In a 15 kV switchgear lineup, 40 of which are built a year, this conductor takes one phase's 600 A from the switch to the first feeder, hanging under two insulators 562 mm apart whose faces are level. Each end is held by two M10 bolts, 36 mm apart on a 45° diagonal: at the first insulator it lies against the face, but at the second the next length of bus, 6.35 mm thick and starting 25.4 mm before the insulator's axis, lies between; 367 mm from the first axis it passes a slot of 100.8 × 56.35 mm, centred 3.2 mm below the faces, and should keep 25 mm from its edges. It must bear 25 kA for 2 s in a house at 40 °C, with a first peak of 62.5 kA that pushes it sideways, level, against the phase 305 mm away with 1.4 kN.

Current sets the section. Copper bar of 50.8 × 6.35 mm carries 600 / 323 = 1.9 A/mm², and at 25 kA 77 A/mm², which heats it by about 70 K in 2 s.

The bar lies flat, so the fault's level push meets its 50.8 mm width: 1440 × 562 / 8 / 2731 = 37 MPa. On edge the same push would give 296 MPa and bend it.

The far end has to lie one bar's thickness lower, under the next length. A joggle of 10° makes that step, and ends 50 mm before the insulator's axis. The bar is thus level again 25 mm before the lap starts, and the joint closes flat. The joggle also comes after the slot, so the bar passes this in its middle.

The bar is cut to 613 mm, pierced with 11 mm holes for the M10 bolts, and bent on an inside radius of 8 mm. Tin keeps the bolted faces from oxidising in damp air.

CAD program (FreeCAD, mm):

```python
"""Incoming bar A. x = 0 is the second insulator's axis; z counts from the lineup's foot, so that the insulators' faces lie at z = 2100."""

import math
import FreeCAD as App
import Part
from FreeCAD import Vector

BAR_W, BAR_T, BAR_EDGE, BAR_BEND = 50.8, 6.35, 1.5, 8  # copper bar for 600 A, the radius of its edges and of its bends
SWITCH_BAY = 680
BAY = 914
FEEDERS = 5
BAY_LINES = [SWITCH_BAY + BAY * i for i in range(FEEDERS + 1)]
BAY_X = [x + BAY / 2 for x in BAY_LINES[:-1]]
PHASE_PITCH = 230
PHASE_X = [PHASE_PITCH * k for k in (-1, 0, 1)]
POST_H = 160
CAP_PITCH = 36
CAP_DIAGONAL = CAP_PITCH / 2 * math.sin(math.radians(45))
BUS_CHANNEL_Z = 2260
BUS_TOP = BUS_CHANNEL_Z - POST_H
BUS_Z = BUS_TOP - BAR_T
RISER_X = 345  # the first insulator's axis, from the lineup's end
BUS_START = RISER_X - BAR_W / 2
JOGGLE = 10
JOGGLE_AT = 50


def bent_edges(p):
    """Three straight runs joined by two bends."""
    return [
        Part.makeLine(p[0], p[1]),
        Part.Arc(p[1], p[2], p[3]).toShape(),
        Part.makeLine(p[3], p[4]),
        Part.Arc(p[4], p[5], p[6]).toShape(),
        Part.makeLine(p[6], p[7]),
    ]


def bent_bar(start):
    """Round-edged copper bar, bent flatwise along a centre line."""
    top, bottom = bus_line(start, BAR_T / 2), bus_line(start, -BAR_T / 2)
    edges = bent_edges(top)
    edges.append(Part.makeLine(top[-1], bottom[-1]))
    edges += bent_edges(bottom[::-1])
    edges.append(Part.makeLine(bottom[0], top[0]))
    bar = Part.Face(Part.Wire(edges)).extrude(Vector(0, BAR_W, 0))
    # the edges that run along the bar, on both of its sides
    long_edges = [e for e in bar.Edges if e.BoundBox.YLength < 0.1 and e.BoundBox.XLength > 0.5]
    return bar.makeFillet(BAR_EDGE, long_edges)


def tap_holes(x, y, z):
    """Two bolts on the diagonal of a crossing of bars."""
    return [Vector(x + s * CAP_DIAGONAL, y + s * CAP_DIAGONAL, z) for s in (-1, 1)]


def bus_line(start, offset):
    """Points along a length of bus, offset upward from its centre line, about the post at which it ends."""
    high, low = BUS_TOP - BAR_T / 2, BUS_Z - BAR_T / 2
    y = -BAR_W / 2
    radius = BAR_BEND + BAR_T / 2
    tangent = radius * math.tan(math.radians(JOGGLE / 2))
    upper = Vector(-JOGGLE_AT - BAR_T / math.tan(math.radians(JOGGLE)) - tangent, y, high - radius)
    lower = Vector(-JOGGLE_AT + tangent, y, low + radius)
    ways = [Vector(math.sin(math.radians(a)), 0, math.cos(math.radians(a))) for a in (0, JOGGLE / 2, JOGGLE)]
    return (
        [Vector(start, y, high + offset)]
        + [upper + w * (radius + offset) for w in ways]
        + [lower - w * (radius - offset) for w in reversed(ways)]
        + [Vector(BAR_W / 2, y, low + offset)]
    )


def incoming_start(phase):
    return BUS_START - BAY_X[0] - PHASE_X[phase]


phase = 0

start = incoming_start(phase)
bar = bent_bar(start)
holes = [
    Part.makeCylinder(11 / 2, 4 * BAR_T, p, Vector(0, 0, -1))
    for x in (start + BAR_W / 2, 0)
    for p in tap_holes(x, 0, BUS_TOP + BAR_T)
]

result = bar.cut(holes)
Part.show(result)
```
